For a lens turret that must stop at two positions 90 degrees apart, always at the same spot, this part is both bearing and click. It is fixed on the turret's 40.04 mm journal and turns, greased, in a 46 mm recess 6 mm deep. A plate with a 41.6 mm hole closes the recess's open end from below and carries the ring. A 2.5 mm steel ball presses inward on it 3 mm above the recess's open end, with about 6 N at the clicks and 10 N between them; opposite the ball a fixed 2.5 mm pin, at 21.5 mm radius, reaches 2.26 mm down from the recess's roof. 10,000 turrets are made a year.

A 2.5 mm ball under 6 to 10 N makes a contact pressure of over 2,000 MPa, which would dent brass or soft steel. The ring is therefore 100Cr6, turned and milled soft, then hardened and ground.

It is 45.93 mm outside and 5.94 mm high. The 40 mm bore is a press fit on the journal, 0.04 mm tight, which widens the outside by about 0.03 mm. The ring thus runs with about 0.04 mm of play across and 0.06 mm in height.

Two vees of 110 degrees make the clicks. A step 2.5 mm deep in the top face has two ends, which meet the pin 90 degrees apart. Each vee lies 0.3 mm beyond its stop, so the ball never reaches the bottom. It stays on one flank and pushes the ring against the pin with about 6 x tan 35° = 4 N. Both positions are thus free of play.

The vees are cut 4.3 mm down from the top and leave the lower edge whole.

CAD program (CadQuery, mm):

```python
"""Index ring, its axis on z: the recess's open end is at z = -20.5, the ball at -45 degrees, the pin at 135."""

from math import cos, radians, sin, tan
import cadquery as cq

SIDES = (1, -1)  # the two clicks
BAND_Z = -20.5
FLANGE_D = 46
FLANGE_BORE = 40
FLANGE_H = 6
DETENT_AT = -45
NOTCH_RAMP = 35
NOTCH_DEPTH = 1.05
NOTCH_R = 1.05
NOTCH_OFF = 0.3
NOTCH_H = 4.3
STOP_PIN = 2.5
STOP_STEP = 2.5
STOP_TURN = DETENT_AT + 180
INDEX_R = FLANGE_D / 2 - 0.035


def slope(angle):
    return tan(radians(angle))


CARRIER_TOP = BAND_Z + FLANGE_H - 0.06


def notches():
    """The two clicks, each a little beyond its stop: x points outward from the vee's apex."""
    half = 2 / slope(NOTCH_RAMP)
    vee = cq.Sketch().polygon([(0, 0), (2, -half), (2, half), (0, 0)]).vertices("<X").fillet(NOTCH_R)
    return [
        cq.Workplane("XY", origin=(INDEX_R - NOTCH_DEPTH, s * NOTCH_OFF, CARRIER_TOP))
        .placeSketch(vee)
        .extrude(-NOTCH_H)
        .rotate((0, 0, 0), (0, 0, 1), DETENT_AT + 45 + s * 45)
        for s in SIDES
    ]


def stop_step():
    """The cut in the index ring's top whose two ends meet the stop pin."""
    ends = [(0, 28, -1), (0, 17, -1), (45, 15, 0), (90, 17, 1), (90, 28, 1)]
    points = []
    for angle, r, side in ends:
        a, y = radians(STOP_TURN + angle), side * STOP_PIN / 2
        points.append((r * cos(a) - y * sin(a), r * sin(a) + y * cos(a)))
    return points


index = (
    cq.Workplane("XY", origin=(0, 0, BAND_Z))
    .circle(INDEX_R)
    .extrude(CARRIER_TOP - BAND_Z)
    .edges("%CIRCLE")
    .chamfer(0.3)
    .faces(">Z")
    .workplane()
    .hole(FLANGE_BORE)
)
for notch in notches():
    index = index.cut(notch)
index = index.cut(
    cq.Workplane("XY", origin=(0, 0, CARRIER_TOP))
    .polyline([*stop_step()[::-1], (-FLANGE_D, 0)])
    .close()
    .extrude(-STOP_STEP)
)

result = index
```
